Each gauge needs its type, range, serial number and pin list on the side of the housing. Allow a printed area of at least 50 x 12 mm.

The place for it is a recess in a light grey PC-ABS shell. The recess has a cylindrical floor of 32 mm radius, 0.5 mm below the surface around it. It is 17.6 mm long along the axis and 53 mm wide, measured straight across. Hands and cleaning wipes will rub over it for years, at 0 to 50 °C, and it must neither lift at the edges nor stand proud. We need 10,000 a year, with changing print.

Self-adhesive polyester film takes print and withstands wiping. At 0.2 mm thick it lies 0.3 mm below the shell's surface, so a hand passes over its edge. Wrapped round a 32 mm radius it strains only 0.1 / 32 = 0.3%, so it has little urge to spring open.

The recess is about 62 mm long round its floor. The label covers 104° of it, 58 mm, and is 15 mm wide. That leaves roughly 4 mm of length and 2.6 mm of width for placing it by hand, and holds the printed area with a margin.

The corners are rounded to 3 mm, because a sharp corner is where a label starts to peel. A steel-rule die cuts the outline, whatever is printed on it.

The part in CadQuery (millimetres):

```python
"""Label."""

import cadquery as cq

SHELL_R = 32.5
PANEL_DEPTH = 0.5
LABEL_L, LABEL_ARC, LABEL_T, LABEL_CORNER = 15, 104, 0.2, 3

floor = SHELL_R - PANEL_DEPTH
label = (
    cq.Workplane("XZ")
    .moveTo(floor, 0)
    .rect(LABEL_T, LABEL_L, centered=False)
    .revolve(LABEL_ARC, (0, 0, 0), (0, 1, 0))
    .rotate((0, 0, 0), (0, 0, 1), 90 - LABEL_ARC / 2)
    .edges("%LINE and (not |Z)")
    .fillet(LABEL_CORNER)
)

result = label
```
